Please design the wheel on which one actuator wire turns back by half a turn. Three of them sit side by side on one fixed steel pin, 3 mm in diameter, at 4 mm centres, and each must turn freely by itself.

The wire is 0.51 mm thick. Its two straight runs lie 52.5 mm apart, centre to centre, level with the middle of the wheel. It pulls with 35 N, or 57 N when the machine is blocked, and travels about 100 mm each way over the wheel. It runs at 90 °C and carries up to 56 V, which must not reach the pin.

The wheels lie in a round pocket 55.7 mm in diameter. A wire that goes slack must not slip off between rim and pocket wall. We need 30 a year.

Heat and voltage settle the material: phenolic laminate insulates, bears 90 °C and turns cleanly from rod.

The wire's runs fix the root of the groove at 52.5 - 0.5 = 52 mm. The groove is 1 mm wide and 1.5 mm deep, which leaves a 1 mm flange on each side. The rim is 55 mm across, so 0.35 mm remains to the pocket wall, less than the wire's thickness.

The rim is 3 mm wide, but an 8 mm hub is 3.9 mm long. Neighbours that run straight therefore touch only at their hubs, with 0.1 mm of play in the 4 mm pitch, and their rims stay at least 0.9 mm apart. When its wire is slack, a wheel can lean by the 0.1 mm of play in its bore, which is 0.1 / 3.9 x 27.5 = 0.7 mm at the rim, so two that lean toward each other can touch there. A taut wire draws the bore straight onto the pin again.

The bore is 3.1 mm and runs straight on the pin. A blocked machine loads it with 2 x 57 = 114 N, or 114 / (3 x 3.9) = 10 MPa. At a friction of 0.2 the normal 70 N costs 70 x 0.2 x 1.5 / 26 = 0.8 N of the wire's pull, so a ball bearing isn't needed.

CAD program (CadQuery, mm):

```python
"""Sheave."""

import cadquery as cq

SHEAVE_D, SHEAVE_ROOT, SHEAVE_W, SHEAVE_GROOVE = 55, 52, 3, 1  # the root is 100 wire diameters
SHEAVE_HUB = (8, 3.9)
SHEAVE_BORE = 3.1

groove = (
    cq.Workplane("XY")
    .circle(SHEAVE_D)
    .circle(SHEAVE_ROOT / 2)
    .extrude(SHEAVE_GROOVE / 2, both=True)
)

sheave = (
    cq.Workplane("XY")
    .circle(SHEAVE_D / 2)
    .extrude(SHEAVE_W / 2, both=True)
    .union(cq.Workplane("XY").circle(SHEAVE_HUB[0] / 2).extrude(SHEAVE_HUB[1] / 2, both=True))
    .cut(groove)
    .cut(cq.Workplane("XY").circle(SHEAVE_BORE / 2).extrude(SHEAVE_HUB[1], both=True))
)

result = sheave
```
